- The long table of a benchtop mill: it slides lengthwise over four fixed guide blocks and carries a rotary unit. Datum: motor end, centreline.
- Underneath: two rails from 83 to 728 mm, held by M5 screws in lines 30 and 60 mm either side of centre. The motor bracket and two screw supports use M5 at ±30; the last support ends at 749. 8 mm dowels locate bracket and first support at 16 and 56.5, on centre.
- Two limit switches and their lead must lie sunk along the underside's centreline.
- On top: the rotary unit's base, 144 to 569 mm, 150 wide, with M6 screws at ±60 and 8 mm dowels on centre at 174 and 529.
- Rear edge: M5 screws at mid-thickness, for the earth strap at 604 mm and for cable clips at 59, 689 and 739.
- Load: 23 kg centred at about 320 mm, which at one end of travel stands 140 mm beyond the guide blocks, and a 245 N cut, which lengthwise always falls between them. Rails and ball screw add 6 kg a metre, and the servo with its mounts 2.7 kg, centred 50 mm outside the motor end.
- The shop's mill takes about 500 mm.
- 20 a year.

At 750 mm the table is too long for the mill, so it should need no milled faces. A 150 x 30 slotted profile in 6063 answers that. Its slots at 0, ±30 and ±60 mm match every screw line, above and below, and the middle slot takes the switches. The slot in its rear edge takes the earth strap and the clips. It is sawn to length, which leaves 1 mm beyond the last support.

Only the dowels need exact places. An 8 mm dowel passes the 8.2 mm slot mouth into a hole reamed through the slot's floor, 23 mm deep from the face. Bracket and support get one hole each. The rotary unit gets a round hole at 529 and a slot 12 long and 8.03 wide at 174, so it is held square while the dowels' spacing stays free.

At the end of travel the load bends the table with 226 × 0.14 = 32 N m. The 460 mm of table, rails and screw that overhang with it add 42 × 0.21 = 9 N m, and the servo with its mounts 26 × 0.51 = 13 N m, which makes 54 N m. A 30 mm section flexes under that, which suits light cuts only.

The model, in build123d:

```python
"""Table. The motor end is at z = 0, and the length runs toward -z. The underside ("rail face") looks along +y, and the top ("back") along -y."""

import math
from build123d import *

def grid(xs, ys):
    return [(x, y) for y in ys for x in xs]


def both(size):
    return (-size, size)


EDGE = 0.3  # broken edges
BIG_DOWEL_D = 8
PROFILE_DOWEL_HOLE = 23
BIG_DOWEL_SLOT = (12, BIG_DOWEL_D + 0.03, 17)
PROFILE_W, PROFILE_T, PROFILE_R, PROFILE_WEB, CORE_D = 150, 30, 2, 2, 6.8
SLOT_PITCH, SLOT_MOUTH, SLOT_LIP, SLOT_WIDE, SLOT_KNEE, SLOT_DEPTH = 30, 8.2, 2.2, 16.5, 4, 8
SLOTS = [k * SLOT_PITCH for k in range(-2, 3)]
PROFILE_FACES = {"rail face": (0, PROFILE_T / 2), "back": (0, -PROFILE_T / 2), "right edge": (PROFILE_W / 2, 0), "left edge": (-PROFILE_W / 2, 0)}
BASE_FRONT = -342
COLUMN_L, COLUMN_Y = 720, 288
GUSSET_BASE_DOWELS, GUSSET_COLUMN_DOWELS = grid((-78, 82), [PROFILE_T / 2]), grid([PROFILE_T / 2], (60, 285))  # for the mill's other two profiles, not the table
FIXED_T = 25
FIXED_AT = 69
BRACKET_DOWEL, FIXED_DOWEL = (0, 16), (0, FIXED_AT - FIXED_T / 2)  # they line the servo up with the screw and take its thrust
TABLE_L, TABLE_RIGHT = 750, 379
CRADLE_ENDS = {-1: -118, 1: 173}  # of the rotary unit's cradle, from the axis of its platter, by side
CRADLE_GAP = 2
UPRIGHT_T = 60
UPRIGHTS_X = [end + side * (CRADLE_GAP + UPRIGHT_T / 2) for side, end in CRADLE_ENDS.items()]
TABLE_DOWELS = grid(UPRIGHTS_X, [0])  # in the table's middle slot, they set the rotary unit's tilt axis along the table


def drill(face, points, d, depth):
    with Locations(face), Locations(*points):
        Hole(d / 2, depth)


def dowel_slots(face, points, size, turn=0):
    length, width, depth = size
    with BuildSketch(face) as slots, Locations(*points):
        SlotOverall(length, width, rotation=turn)
    extrude(slots.sketch, -depth, mode=Mode.SUBTRACT)


def outline(corners, plane=Plane.XY):
    """A sketch through corners (x, y) or (x, y, radius)."""
    with BuildSketch(plane) as sketch:
        with BuildLine():
            Polyline(*[c[:2] for c in corners], close=True)
        make_face()
        for x, y, radius in (c for c in corners if len(c) == 3):
            fillet(sketch.vertices().sort_by_distance((x, y, 0))[0], radius)
    return sketch.sketch


def symmetric(half):
    """The corners of a right half, and those of its mirror image."""
    return [*half, *[(-c[0], *c[1:]) for c in reversed(half)]]


def sawn_edges(part, axis):
    """Of both ends of a length along that axis."""
    near, *_, far = part.faces().sort_by(axis)
    return near.edges() + far.edges()


def slot_corners(play=0, start=0, end=SLOT_DEPTH):
    """A T-slot under y = 0, or with play what slides in it."""
    neck, wide = SLOT_MOUTH / 2 - play, SLOT_WIDE / 2 - play
    return symmetric([(wide - (end - SLOT_KNEE), -end), (wide, -SLOT_KNEE), (wide, -SLOT_LIP), (neck, -SLOT_LIP), (neck, -start)])


def profile_section():
    half = PROFILE_T / 2
    narrow = (SLOT_PITCH - SLOT_WIDE) / 2 - PROFILE_WEB
    wide = (SLOT_PITCH - CORE_D) / 2 - PROFILE_WEB
    knee = half - SLOT_KNEE - PROFILE_WEB * math.tan(math.radians(22.5))
    waist = knee - (wide - narrow)
    slot = outline(slot_corners())
    cell = outline(symmetric([(narrow, SLOT_LIP - half), (narrow, -knee), (wide, -waist), (wide, waist), (narrow, knee), (narrow, half - SLOT_LIP)]))
    with BuildSketch() as section:
        RectangleRounded(PROFILE_W, PROFILE_T, PROFILE_R)
        for side in both(1):
            with Locations(*[Location((x, side * half), 90 - side * 90) for x in SLOTS], Location((side * PROFILE_W / 2, 0), -side * 90)):
                add(slot, mode=Mode.SUBTRACT)
        with GridLocations(SLOT_PITCH, 0, len(SLOTS) - 1, 1):
            add(cell, mode=Mode.SUBTRACT)
        with GridLocations(SLOT_PITCH, 0, len(SLOTS), 1):
            Circle(CORE_D / 2, mode=Mode.SUBTRACT)
    return section.sketch


def profile_face(side):
    """Its x runs along the middle slot, from the motor end."""
    return Plane((*PROFILE_FACES[side], 0), x_dir=(0, 0, -1), z_dir=(*PROFILE_FACES[side], 0))


def profile_dowels(axis, side):
    """The reamed holes and the slots in one face of an axis's profile. Of two dowels in one piece, one has a hole and the other a slot.
    The table is axis X; Y and Z are the mill's other two profiles, of the same section."""
    holes, slots = [], []
    if side == "rail face":
        holes = [at for _, at in (BRACKET_DOWEL, FIXED_DOWEL)]
    elif side == "back" and axis == "X":
        holes, slots = ([TABLE_RIGHT - x] for x, _ in TABLE_DOWELS)
    elif side != "back" and axis == "Y":
        holes, slots = ([COLUMN_Y + x - BASE_FRONT] for x, _ in GUSSET_BASE_DOWELS)
    elif side != "back" and axis == "Z":
        slots = [PROFILE_T + COLUMN_L - y for _, y in GUSSET_COLUMN_DOWELS]
    return grid(holes, [0]), grid(slots, [0])


axis = "X"
length = TABLE_L

with BuildPart() as beam:
    extrude(profile_section(), -length)
    chamfer(sawn_edges(beam, Axis.Z), EDGE)
    for side in PROFILE_FACES:
        holes, slots = profile_dowels(axis, side)
        if holes:
            drill(profile_face(side), holes, BIG_DOWEL_D, PROFILE_DOWEL_HOLE)
        if slots:
            dowel_slots(profile_face(side), slots, BIG_DOWEL_SLOT)

result = beam.part
```
